The front ball bearing of a servo motor fixes the shaft lengthwise. This part holds the bearing's outer ring in its seat. Datum: shaft axis and the bearing's rear face.

- The bearing is 72 mm outside. Nothing inside 62 mm diameter may be touched, since the bearing's soft seal lies there, and inner ring and shaft turn.
- The hub round the bearing is 90 mm outside. Its face lies 0.2 mm below the bearing's, and has four M4 threads on an 81 mm circle at 45°.
- The motor's coils begin 22 mm behind the datum.
- Thrust toward the rear is 200 N. A spring normally outweighs it, but the part must hold it alone.
- The ring must be clamped without play.
- Closed, dry space at up to 110 °C.
- 4,000 a year.

A flat ring does this job. At 4,000 a year it can be laser cut from 3 mm mild steel without a press tool, then tumbled to take off the burr and zinc plated.

The inside is 64 mm. It overlaps the bearing's outer ring by 4 mm and stays clear of everything that turns. The outside is 92 mm, 1 mm past the hub's edge.

The bearing stands 0.2 mm proud of the hub, so the four screws pull the plate onto the ring before it can touch the hub. That clamps the bearing whatever its width tolerance within that amount. With 200 N of thrust each screw carries only 50 N.

The holes are 4.5 mm, with 3.25 mm of metal outside them.

CAD program (CadQuery, mm):

```python
"""Bearing retainer."""

import cadquery as cq

FRONT_HUB_D = 92
FRONT_LIP_D = 64
RETAINER_T = 3
RETAINER_CIRCLE = 81
CLEAR = {3: 3.4, 4: 4.5, 5: 5.5}


def make_ring(bore, outside, width):
    return cq.Workplane("XY").circle(outside / 2).circle(bore / 2).extrude(width)


result = (
    make_ring(FRONT_LIP_D, FRONT_HUB_D, RETAINER_T)
    .cut(
        cq.Workplane("XY")
        .polarArray(RETAINER_CIRCLE / 2, 45, 360, 4)
        .circle(CLEAR[4] / 2)
        .extrude(RETAINER_T)
    )
)
```
